A fending roller under a robot's end housing must be set to each row of panels. It turns on an upright M8 screw, and only the screw's head can be reached, from below, with one key. Design the block inside the housing that holds this screw. Its axis must be adjustable from 9 to 17 mm from the end plate. The plate has two 5.5 mm holes, 26 mm apart, 7 mm above the floor's upper face, and screws come through them from behind. The floor has a slot 17 mm wide for the axle. A chain passes 19 mm above the floor. Beside the block a wheel's bearing flange stands 7 mm out from the end plate; it overhangs the block and comes down to 14 mm above the floor. The roller's middle is 13.6 mm below the floor's upper face, and someone leaning on the robot can push it with 300 N. The setting must not slip. Dust and some water get in. 600 a year.

With one key from below, the nut has to hold itself. I cut a channel 13.3 mm wide along the top of the block, and a 13 mm square nut slides in it without turning. Under the channel an 8.5 mm slot lets the screw move by 8 mm.

The channel is 7.5 mm deep in a 12 mm bar, which leaves a web of 4.5 mm. The screw clamps that web between washer and nut. At 8 kN and a friction of 0.15 each face holds 1.2 kN, far above the 300 N push. The nut, 6.5 mm high, stays below the block's top, and the block itself ends 13 mm above the floor, 1 mm below the bearing flange and 6 mm below the chain.

The bar is 38 mm wide, so the two M5 threads at ±13 mm have almost 4 mm of metal towards the channel. It is 30 mm deep, which supports the washer at the far end of the slot. 6061 flat bar is sawn, milled, drilled and tapped.

The model, in CadQuery:

```python
"""Slotted guide block. y is up and z points away from the end plate; the origin lies on the plate, midway between the two screws, 7 mm above the floor.
The roller's axle screw clamps its web between a washer and a square nut: 8 kN at a friction of 0.15 holds 1.2 kN on each face."""

import cadquery as cq

PLATE_T = 5
TAP_DRILL = {3: 2.5, 4: 3.3, 5: 4.2, 6: 5, 8: 6.8, 12: 10.5, 16: 14.5}
GUIDE_BLOCK = (38, 12, 20)
GUIDE_SCREWS = 26
GUIDE_TAP_DEEP = 9
GUIDE_DRILL_DEEP = 12
LOWER_GUIDE_SLOT = (14, 22)  # from the end plate's far face: 9 to 17 from the face that the block sits on
SLOTTED_BLOCK_DEEP, AXLE_SLOT_W, NUT_CHANNEL_W, NUT_CHANNEL_DEEP = 30, 8.5, 13.3, 7.5  # the channel keeps the axle's nut from turning


def guide_bar(deep):
    """A length of flat bar, tapped for the two screws that hold it to the end plate."""
    screws = [(-GUIDE_SCREWS / 2, 0), (GUIDE_SCREWS / 2, 0)]
    bar = cq.Workplane("XY").box(*GUIDE_BLOCK[:2], deep, centered=(True, True, False))
    taps = cq.Workplane("XY").pushPoints(screws).circle(5 / 2).extrude(GUIDE_TAP_DEEP)
    drills = cq.Workplane("XY").pushPoints(screws).circle(TAP_DRILL[5] / 2).extrude(GUIDE_DRILL_DEEP)
    return bar.cut(taps).cut(drills)


near, far = LOWER_GUIDE_SLOT
nut_channel = cq.Workplane("XY", origin=(0, GUIDE_BLOCK[1] / 2 - NUT_CHANNEL_DEEP, 0)).box(
    NUT_CHANNEL_W, NUT_CHANNEL_DEEP, SLOTTED_BLOCK_DEEP, centered=(True, False, False)
)
axle_slot = (
    cq.Workplane("XZ", origin=(0, 0, (near + far) / 2 - PLATE_T))
    .slot2D(far - near + AXLE_SLOT_W, AXLE_SLOT_W, 90)
    .extrude(GUIDE_BLOCK[1], both=True)
)

result = guide_bar(SLOTTED_BLOCK_DEEP).cut(nut_channel).cut(axle_slot)
```
